A drone's arm folds down about a pin. This hand-turned part locks it open or folded, and must never come off in the field.

Datum: arm seam z = 0, x outboard from the hinge; pin at z = -2.5; this part's axis at x = 10.5.

- Cover: 9.9 mm recess with its floor at z = 31, then a 6.2 mm bore. An O-ring, 3.5 x 1.5 mm, seals there at z = 26.6.
- Fork roof: M5 x 0.8 thread from z = 20.5 to 25.5.
- Tongue, 8 mm thick: a notch 4.4 mm wide with its floor at z = 7.7. Its rim is an 18 mm radius about the pin.
- Below the roof, a slot 8.6 mm wide gives room for a retainer.
- It presses the arm up against its stop. Worst load: 180 N on the point.
- Rain; bare fingers.
- 1,800 a year.

The part is round throughout and lives in the wet, so it is turned from 303 stainless bar, with a knurled head 9.5 mm across and 8 mm high.

The shank is 23.9 mm long. Its point meets the notch floor while the head is still 0.6 mm above the recess, so tightening always loads the arm and never the cover. The 3.95 mm point enters the 4.4 mm notch easily, helped by a 0.9 mm chamfer. Its 2.15 mm flat takes 180 N at 50 MPa.

Seven turns lift it 5.6 mm. The point's edge is then 18.4 mm from the pin, just outside the 18 mm rim. A groove of 3.2 mm diameter takes a standard retaining clip, which meets the roof at that height and keeps the knob captive.

A neck 3.8 mm in diameter and 2 mm wide holds the O-ring, squeezed by about a sixth.

The part in build123d (millimetres):

```python
"""Lock knob. Origin on its axis at the underside of the head, which is x = 10.5, z = 31.6 from the brief's datum when locked; the point is toward -Z."""

from build123d import *

ROOF_Z = 20.5
LEDGE_Z = 7.7
KNOB_D = 9.5
KNOB_H = 8
KNOB_CROWN = 1.5
KNOB_THREAD = 5
KNOB_PITCH = 0.8
KNOB_NECK = 2
NECK_D = 3.8
LOCK_Z, LOCK_THREAD_Z, DOG_D, DOG_EDGE = 31.6, 15.8, 3.95, 0.9  # the flat point stands on the notch's floor and jacks the arm up against its stop
RING_Z = 26.6
UNLOCK_TURNS = 7
CLIP_BORE = 3.2
CLIP_T = 0.6
CLIP_GROOVE = 0.7
CLIP_Z = ROOF_Z - UNLOCK_TURNS * KNOB_PITCH - CLIP_T


def outline(corners, plane=Plane.XZ):
    """A polygon on the plane; a third number rounds that corner."""
    with BuildSketch(plane) as sketch:
        Polygon(*[c[:2] for c in corners], align=None)
        for x, y, radius in (c for c in corners if len(c) > 2):
            fillet(sketch.vertices().sort_by_distance((x, y, 0))[0], radius)
    return sketch.sketch


KNOB_HEAD = [(0, KNOB_H), (KNOB_D / 2 - KNOB_CROWN, KNOB_H), (KNOB_D / 2, KNOB_H - KNOB_CROWN), (KNOB_D / 2, 0)]
LOCK_L, LOCK_THREAD_L, LOCK_NECK, LOCK_GROOVE = LOCK_Z - LEDGE_Z, LOCK_Z - LOCK_THREAD_Z, LOCK_Z - RING_Z - KNOB_NECK / 2, LOCK_Z - CLIP_Z - CLIP_T
LOCK_SHANK = [(KNOB_THREAD / 2, 0.5 - LOCK_THREAD_L), (DOG_D / 2, -LOCK_THREAD_L), (DOG_D / 2, DOG_EDGE - LOCK_L), (DOG_D / 2 - DOG_EDGE, -LOCK_L)]
shank = LOCK_SHANK
grooves = [(LOCK_NECK, KNOB_NECK, NECK_D), (LOCK_GROOVE, CLIP_GROOVE, CLIP_BORE)]

with BuildPart() as knob:
    revolve(outline([*KNOB_HEAD, (KNOB_THREAD / 2, 0), *shank, (0, shank[-1][1])]), Axis.Z)
    for below, width, d in grooves:
        revolve(outline([(d / 2, -below), (KNOB_D, -below), (KNOB_D, -below - width), (d / 2, -below - width)]), Axis.Z, mode=Mode.SUBTRACT)

result = knob.part
```
